- The lever by which a user switches one pole of a two-pole breaker. Two stand side by side at 17.6 mm pitch and move as one, tied by a 1.5 mm pin at −65/64.9.
- Datum: x=0 rail seat (front negative), y=0 bottom, z=0 mid-pole; pairs x/y in mm, shown switched on. Angles run anticlockwise from +x.
- Turns on a 2 mm pin at −56.5/55: 72° down to off, then free to 90°.
- A 1.5 mm wire link enters at −56.3/50.3 and runs to −53.85/43. It pushes back with 21 N, which must hold the handle on.
- A spring of 0.4 mm wire hooks in at −52.8/57.9. It turns the handle toward off, with 7 Nmm when switched on.
- The case leaves a slot 6.7 wide, 7.15 above and below the pin; a finger pocket opens it from 105° to 240°. Live parts lie behind; no finger may reach them in any position.
- A sealing wire can lock the handle on: it crosses the drum's rim at −63/55.5, where the case has a 1.1 mm hole.
- The closed door is at x=−80.
- 400,000 a year.

The handle has to plug its own opening, so its hub is a drum: 7 mm in radius and 6.4 mm wide, with its full rim from 0° to 250°. Switched off, that rim lies from 72° to 322°. The opening from 105° to 240° is covered both ways.

- It is moulded in flame-retardant PA6-GF30 and parted in its middle plane. Both sides are alike, so one shape serves both poles.
- The link's eye lies 4.7 mm from the pin, and the link's line passes the pin 1.3 mm over centre. 21 N x 1.3 mm = 27 Nmm, less the spring's 7 Nmm, leaves 20 Nmm to hold the handle on.
- Hollows 2.4 mm deep in both sides leave a 1.6 mm web from 68° to 235°. The rest of the hub, round the eyes of link and spring, is still a solid lump 5.3 mm thick, which can sink or hold voids. Before the mould is made, it needs such hollows too, from 300° to 20° and from 2.3 to 5.2 mm off the pin's centre.
- The finger bar is 17.4 mm wide, 0.2 mm short of its neighbour. Its 1.48 mm hole grips the tie pin.
- The bar swings within 15.4 mm of the pin and so passes 8 mm behind the door.

The part in OpenSCAD (millimetres):

```openscad
// Handle.

$fn = 96;
eps = 0.01;

PITCH = 17.6;
DRAFT = 0.55;
SEAM = 0.1;
POCKET_HALF = 6.8;
SEAL_Y = 55.5;
HUB = [-56.5, 55];
LINK_FOOT = [-53.85, 43];
PIN_D = 2;
RUN = 0.2;
BEAR = 0.09;  // a loaded eye lies this far off its pin's centre, so that its play costs no overtravel
DRUM_R = 7;
DRUM_HALF = 3.2;
DRUM_ARC = [0, 250];
CRANK = 4.7;
OVER_CENTRE = 10;
TIE = [-65, 64.9];
TIE_D = 1.5;
TIE_HOLE = TIE_D - 0.016;
LINK_D = 1.5;
SPRING_RADIUS = 2.5;
SPRING_LEG = 4;
SPRING_EYE_AT = 42;

function polar(centre, radius, angle) = centre + radius * [cos(angle), sin(angle)];
function bearing(start, end) = atan2(end.y - start.y, end.x - start.x);
function unit(v) = v / norm(v);

LINK_HEAD = polar(HUB, CRANK, bearing(HUB, LINK_FOOT) - OVER_CENTRE);
SPRING_EYE = polar(HUB, norm([SPRING_RADIUS, SPRING_LEG]), SPRING_EYE_AT - 3.5);

function arc(centre, radius, start, end) =
    let (steps = max(1, ceil($fn * abs(end - start) / 360)))
    [for (i = [0:steps]) polar(centre, radius, start + (end - start) * i / steps)];

function rounded(before, here, after, radius) =
    let (
        back = unit(before - here),
        on = unit(after - here),
        half = acos(back * on) / 2,
        centre = here + unit(back + on) * radius / sin(half),
        start = bearing(before, here) - 90
    )
    arc(centre, radius, start, start + 180 - 2 * half);

// Counterclockwise outline through the corners; a third number rounds its corner.
function profile(corners) =
    let (n = len(corners), points = [for (c = corners) [c.x, c.y]])
    [for (i = [0:n - 1])
        each len(corners[i]) > 2
            ? rounded(points[(i + n - 1) % n], points[i], points[(i + 1) % n], corners[i][2])
            : [points[i]]];

function oblong(x0, y0, x1, y1) = [[x0, y0], [x1, y0], [x1, y1], [x0, y1]];

function sector(centre, inner, outer, start, end) =
    concat(arc(centre, outer, start, end), arc(centre, inner, end, start));

// Moves every side of a counterclockwise outline inward by d.
function inset(points, d) =
    let (n = len(points))
    [for (i = [0:n - 1])
        let (
            u = unit(points[i] - points[(i + n - 1) % n]),
            v = unit(points[(i + 1) % n] - points[i])
        )
        points[i] + d * [-u.y - v.y, u.x + v.x] / (1 + u * v)];

// Has the outline's size at z = 0 and narrows by its draft toward both ends.
module prism(points, high, lean = DRAFT) {
    n = len(points);
    end = inset(points, high * tan(lean));
    polyhedron(
        points = concat(
            [for (p = end) [p.x, p.y, -high]],
            [for (p = points) [p.x, p.y, 0]],
            [for (p = end) [p.x, p.y, high]]
        ),
        faces = concat(
            [[for (i = [0:n - 1]) i]],
            [[for (i = [n - 1:-1:0]) 2 * n + i]],
            [for (k = [0, n], i = [0:n - 1])
                let (j = (i + 1) % n)
                each [
                    [k + i, k + n + i, k + n + j],
                    [k + i, k + n + j, k + j]
                ]]
        )
    );
}

module hole(centre, d) {
    translate([centre.x, centre.y, -PITCH])
        cylinder(d = d, h = 2 * PITCH);
}

// A running hole for a pin that bears on its upper (1) or lower (-1) side.
module eye(pin, d, side) {
    hole(pin - [0, side * BEAR], d + RUN);
}

bar = [[-64.25, 62.1], [-63.2, 66.1], [-65.8, 66.7, 1.5], [-67.9, 65.4, 1.2]];
web = [
    [-64, 62.1],
    polar(HUB, DRUM_R + 0.2, 139),
    polar(HUB, DRUM_R + 0.2, 124),
    polar(HUB, DRUM_R + 0.2, 106.5),
    [-63.25, 65.8],
    [-66.5, 64.4]
];

module drum() {
    difference() {
        union() {
            prism(arc(HUB, CRANK + 1.7, 0, 360 - 360 / $fn), DRUM_HALF);
            prism(sector(HUB, 4, DRUM_R, DRUM_ARC[0], DRUM_ARC[1]), DRUM_HALF);
            prism([for (c = [[6, 112], [7.6, 112], [7.6, 137], [6, 137]]) polar(HUB, c[0], c[1])], DRUM_HALF);
        }
        prism(oblong(-64, SEAL_Y - 0.7, -62.8, SEAL_Y + 0.7), DRUM_HALF + eps, -DRAFT);
    }
}

module handle() {
    difference() {
        union() {
            drum();
            prism(web, POCKET_HALF - 0.2);
            prism(profile(bar), PITCH / 2 - SEAM);
        }
        for (side = [0, 1])
            mirror([0, 0, side])
                translate([0, 0, 0.8])
                    linear_extrude(DRUM_HALF - 0.8 + eps)
                        polygon(sector(HUB, 2.3, 5.2, 68, 235));
        eye(HUB, PIN_D, -1);
        eye(LINK_HEAD, LINK_D, 1);
        hole(SPRING_EYE, 1);
        hole(TIE, TIE_HOLE);
    }
}

handle();
```
